- Front half of a hand-set stop on a picker's tower. A lever clamps it and a block behind against a slotted steel rail.
- Datum: the lever's axis; z = 0 is the tower sheet's front, y runs along the slot.
- Sheet: 3 mm thick, with a window 32 mm wide. A scale plate 1 mm thick surrounds it, with ticks from 18.5 to 29.5 mm beside the axis. The setter must be able to read them at y = 0.
- Friction lining on the rail: 31 x 50 mm, front at z = −2, to be pressed by this part.
- Lever: M8 stud 25 mm long, collar 19 mm; the block's thread begins at z = −8 and needs 10 mm of stud.
- Two 8 mm pins stand in the block at y = ±17 and reach z = 5.
- Loads: 4.4 kN clamping; blows of 1.55 kN along y, half of them through this lining.
- 600 a year.

This part has to press a lining, carry half a blow and show the setting. I mill it from 6061-T6 aluminium and paint it, with the close pin hole plugged: that hole has only about 0.02 mm to spare on its pin, less than a coat of paint.

A tongue 31.4 mm wide runs in the window with 0.3 mm each side and bears on the lining. The plate in front is 72 x 54 mm and begins at z = 1.6, so it passes 0.6 mm above the scale. A window of 14.5 x 16 mm shows the ticks. In a plain window the setter would have to guess the middle of the 16 mm, so the two long sides, at x = 17.5 and 32, each have an index slit at y = 0, 1 mm wide and 1.5 mm deep. The slits go right through the plate, so their lower edges are only 0.6 mm above the scale, and their round ends suit a 1 mm cutter. Turned end for end, the same piece reads the other side for the second stop.

The front is at z = 5, which leaves 12 mm of stud in the block. Between two notches a 22 mm land takes the lever's collar.

One pin hole fits closely at 8.03 mm and carries the blow: 775 N on 8 x 3.6 mm, clear of the hole's 0.4 mm chamfer, is 27 MPa. The other is 8.5 mm, so the pins' spacing can't jam the part when it is put on.

CAD program (CadQuery, mm):

```python
"""Stop pointer. Its tongue runs in the tower sheet's window and bears on the lining in front of the rail; one pin fits it closely, so that this lining takes its half of the blow."""

import cadquery as cq

WALL = 3
SLOT_W = 8.5
WINDOW_W = 32
STOP_PIN = 17
POINTER_LIFT = 1.6
POINTER_NOTCH = 2
LINING_T = 1
SLIP = 0.03


def level(z):
    return cq.Workplane("XY", origin=(0, 0, z))


def rounded(plane, length, width, height, radius):
    """A block on the plane's current points, with its upright edges rounded."""
    return plane.rect(length, width).extrude(height).edges("|Z").fillet(radius)


plate = rounded(level(POINTER_LIFT), 72, 54, 5 - POINTER_LIFT, 4)
window = rounded(level(POINTER_LIFT).center(24.75, 0), 14.5, 16, 5 - POINTER_LIFT, 2.5)
# across the window: leaves an index slit 1.5 deep in each long side
slits = level(POINTER_LIFT).center(24.75, 0).slot2D(17.5, 1).extrude(5 - POINTER_LIFT)
tongue = rounded(level(LINING_T - WALL), WINDOW_W - 0.6, 54, WALL - LINING_T + POINTER_LIFT, 4)
notches = rounded(level(POINTER_NOTCH).pushPoints([(0, -27), (0, 27)]), 17, 32, 5 - POINTER_NOTCH, 3.2)

pointer = (
    plate.cut(window)
    .cut(slits)
    .union(tongue)
    .cut(notches)
    .faces(">Z")
    .workplane(origin=(0, 0, 5))
    .pushPoints([(0, 0), (0, -STOP_PIN)])
    .hole(SLOT_W)
    .faces("<Z")
    .workplane(origin=(0, STOP_PIN, LINING_T - WALL))
    .cskHole(8 + SLIP, 8 + SLIP + 2 * 0.4, 90)
)

result = pointer
```
